A camera yoke hangs under a robot and turns endlessly. The spindle carries it, and its cables pass through the middle.

Datum: the yoke's top face, heights upward.

- The yoke has a 20 mm pilot bore, four M5 countersunk screws from below on a 48 mm circle, and a 3 mm dowel 24 mm from the axis, standing 4 mm proud. A 28 x 2 O-ring in its top face seals against the spindle.
- The housing's underside is at 9 mm. A 40 x 62 x 7 lip seal sits at 9.5 mm. Two 6006 bearings sit at 18 and 40 mm with a spacer between them.
- A gear with a 30.03 mm bore and a 6 mm key lies from 53 to 69 mm, under an M30 x 1.5 lock nut.
- Inside: a 17.4 mm connector, 18 mm long, at the bottom, held against turning; above it a 15.6 mm slip ring. The connector's plug, 14.9 mm across, enters from below with the yoke.
- Load: 12 kg hanging; 230 N sideways, 105 mm below the datum; 8 N m of torque.
- Damp air from below. 60 a year.

All main faces share one axis, so the spindle is turned, from 303 stainless because its lower end stands in damp air.

A 58 mm flange, 7 mm thick, takes the M5 threads and stays 2 mm below the housing. A 2 mm high pilot centres the yoke. The dowel only clocks it, so it gets a slot 1 mm longer than wide that points at the pilot, and errors in its distance don't matter.

Above the flange come the 40 mm seal face, a shoulder at 18 mm, and a 30.012 mm journal that holds the inner rings by a light press. A relief ends the journal below the M30 thread.

The bore is 17.5 mm and narrows to 15 mm at the bottom, which leaves a ledge on which the connector stands. An M3 set screw through the flange holds it. Its hole leads from the damp air into the bore, so the screw has a sealing patch on its thread.

At the shoulder the side load gives 230 N x 123 mm / 2,340 mm³ = 12 MPa. Under the keyway 2.75 mm of wall remains.

The part in CadQuery (millimetres):

```python
"""Pan spindle."""

import math
import cadquery as cq

CLEAR = {2: 2.4, 3: 3.4, 4: 4.5, 5: 5.5, 6: 6.6, 8: 9, 10: 11, 12: 13.5}
BEARINGS = {6000: (10, 26, 8), 6003: (17, 35, 10), 6006: (30, 55, 13)}  # bore, outside, width
KEY_DEPTH = {3: (1.8, 1.4), 5: (3, 2.3), 6: (3.5, 2.8)}  # DIN 6885: in the shaft, in the hub
LEAD = 0.5  # lead-in chamfer
SLIP = 0.03
JOURNAL_PRESS = {6000: 0.007, 6003: 0.005, 6006: 0.012}  # k5; m5 on the pan spindle
DOWEL = (3, 10)  # ISO 2338
DOWEL_SLOT = 1  # the dowel stands in a slot that is so much longer than wide


def ring_of(d, count, start=0):
    turns = [math.radians(start + 360 * k / count) for k in range(count)]
    return [(d / 2 * math.cos(a), d / 2 * math.sin(a)) for a in turns]


POD_D, POD_FLAT, POD_PLATE_T, HEAD_H = 55, 26, 4.76, 108
POD_Z = POD_D / 2
TILT_Z = POD_Z + POD_FLAT + POD_PLATE_T + HEAD_H / 2
BODY_Z = TILT_Z + 114
PAN_H = 44
PAN_SEAL = (40, 62, 7)
PAN_LOWER = 9  # the lower bearing, above the body's underside
PAN_TOP = BODY_Z + PAN_H
PAN_GEAR_H = 16
PAN_KEY = 6
PAN_KEY_L = 12
SPINDLE_Z, SPINDLE_FLANGE, SPINDLE_FLANGE_H, SPINDLE_PILOT = BODY_Z - 9, 58, 7, (20, 2)
SPINDLE_H, SPINDLE_BORE, SPINDLE_ROOM, SPINDLE_LIP = 78, 15, 17.5, 1
SOCKET_SCREW = 17
SADDLE_DOWEL = (0, 24)
SPINDLE_RELIEF = (27.6, 3.15)
SPINDLE_SCREWS = ring_of(48, 4, 45)
SPINDLE_NUT = PAN_TOP + PAN_GEAR_H - SPINDLE_Z
UP = (0, 0, 1)
RIGHT = (1, 0, 0)


def half_section(*corner_list):
    """Half the section of a round piece. Corners are (diameter, z) or (diameter, z, chamfer)."""
    spots, points = [cq.Vector(c[0] / 2, c[1]) for c in corner_list], []
    for k, (corner, p) in enumerate(zip(corner_list, spots)):
        neighbours = (spots[k - 1], spots[(k + 1) % len(spots)])
        points += [p + (q - p).normalized() * corner[2] for q in neighbours] if len(corner) > 2 else [p]
    return cq.Workplane("XZ").polyline(points).close()


def key_seat(shaft_d, size, z):
    """Where a key lies on a shaft along z: on the +x side, on the keyway's floor."""
    return cq.Workplane(cq.Plane(origin=(shaft_d / 2 - KEY_DEPTH[size][0], 0, z), xDir=UP, normal=RIGHT))


def dowel_slot(dowels, d):
    """Takes a dowel, the second of the two places. It points at the first, here the pilot's axis, and so clocks its piece however their distance scatters."""
    (x0, y0), (x1, y1) = dowels
    angle = math.degrees(math.atan2(y1 - y0, x1 - x0))
    return cq.Workplane("XY").center(x1, y1).slot2D(DOWEL_SLOT + d + SLIP, d + SLIP, angle)


SPINDLE_KEY_Z = SPINDLE_NUT - PAN_GEAR_H / 2 - 1.5

thread, shoulder = BEARINGS[6006][0], BODY_Z + PAN_LOWER - SPINDLE_Z
journal = thread + JOURNAL_PRESS[6006]
(pilot, pilot_h), (relief, relief_w) = SPINDLE_PILOT, SPINDLE_RELIEF

spindle = half_section(
    (SPINDLE_BORE, -pilot_h, LEAD), (pilot - SLIP, -pilot_h, LEAD), (pilot - SLIP, 0),
    (SPINDLE_FLANGE, 0, LEAD), (SPINDLE_FLANGE, SPINDLE_FLANGE_H, LEAD),
    (PAN_SEAL[0], SPINDLE_FLANGE_H), (PAN_SEAL[0], shoulder, 1.2),
    (journal, shoulder), (journal, SPINDLE_NUT - relief_w),
    (relief, SPINDLE_NUT - relief_w), (relief, SPINDLE_NUT),
    (thread, SPINDLE_NUT), (thread, SPINDLE_H, 1),
    (SPINDLE_ROOM, SPINDLE_H, LEAD), (SPINDLE_ROOM, SPINDLE_LIP), (SPINDLE_BORE, SPINDLE_LIP),
).revolve(360, (0, 0), (0, 1))

spindle = spindle.cut(cq.Workplane("XY").pushPoints(SPINDLE_SCREWS).circle(5 / 2).extrude(SPINDLE_FLANGE_H))

# the pilot centres the yoke, whose dowel only clocks it
spindle = spindle.cut(dowel_slot([(0, 0), SADDLE_DOWEL], DOWEL[0]).extrude(SPINDLE_FLANGE_H))

# set screw, which clocks and holds the socket
spindle = (
    spindle.copyWorkplane(cq.Workplane("YZ", origin=(SPINDLE_FLANGE / 2, 0, SPINDLE_FLANGE_H / 2)))
    .pushPoints([(0, 0)])
    .cboreHole(3, CLEAR[3], SPINDLE_FLANGE / 2 - SOCKET_SCREW, SPINDLE_FLANGE / 2)
)

spindle = spindle.cut(key_seat(thread, PAN_KEY, SPINDLE_KEY_Z).slot2D(PAN_KEY_L, PAN_KEY).extrude(PAN_KEY))

result = spindle
```
